The lid of an outdoor control box needs a seal against rain and splashed mud.
- Box and lid meet on one rim: 140 × 154 mm outside with 5 mm corners, 3 mm wide, with a 13.5 mm square pad round each of four screws at ±63 and ±70 from the middle.
- Collars of 7 mm diameter on the lid surround the screws. They seat on the box and hold the rims 2 mm apart.
- The rims are printed plastic, slightly rough and not perfectly flat.
- The lid is opened for service now and then.
- 50 a year.

The collars fix the gap at 2 mm, so the seal's free thickness decides how hard it is squeezed. I take 3 mm: it is pressed by a third, enough to follow a rough printed rim, and the fitter can't crush it by overtightening.

Closed-cell foam is soft enough not to bow a 3 mm wide plastic rim between its corner screws, and it doesn't soak up water at its cut edges. Solid rubber would need far more force for the same squeeze.

It is one closed frame that follows the rim and its pads, so there are no joints to leak. The holes are 7.2 mm, so the four collars pass through and also hold the gasket in place while the lid goes on. A laser cuts it from sheet, with no die to pay for.

The model, in FreeCAD:

```python
"""Control gasket."""

import FreeCAD as App
import Part
from FreeCAD import Vector

LEFT = -1
RIGHT = 1
SIDES = (LEFT, RIGHT)
GASKET = 3
STOP_COLLAR = 7
CORNER_PAD = 13.5
CASE_SIZE = (140, 154)
CASE_WALL = 3
CASE_ROUND = 5
CASE_CORNERS = [(a * 63, b * 70) for a in SIDES for b in SIDES]


def plate(width, length, center=(0, 0), corner=0):
    """A gasket-thick plate about a centre, with round corners if asked."""
    x, y = center
    box = Part.makeBox(width, length, GASKET,
                       Vector(x - width / 2, y - length / 2, 0))
    if corner:
        upright = [e for e in box.Edges if e.BoundBox.ZLength > GASKET / 2]
        box = box.makeFillet(corner, upright)
    return box


def holes(points, d):
    """Cylinders that cut the round holes."""
    return [Part.makeCylinder(d / 2, GASKET, Vector(x, y, 0)) for x, y in points]


def rim(size, wall, corners, hole, corner=3):
    """The top of a box's wall, with a pad round each screw."""
    frame = plate(*size, corner=corner)
    frame = frame.cut(plate(size[0] - 2 * wall, size[1] - 2 * wall))
    pads = [plate(CORNER_PAD, CORNER_PAD, c, corner) for c in corners]
    frame = frame.multiFuse(pads).removeSplitter()
    return frame.cut(holes(corners, hole))


size = CASE_SIZE
wall = CASE_WALL
corners = CASE_CORNERS
corner = CASE_ROUND

result = rim(size, wall, corners, STOP_COLLAR + 0.2, corner)
Part.show(result)
```
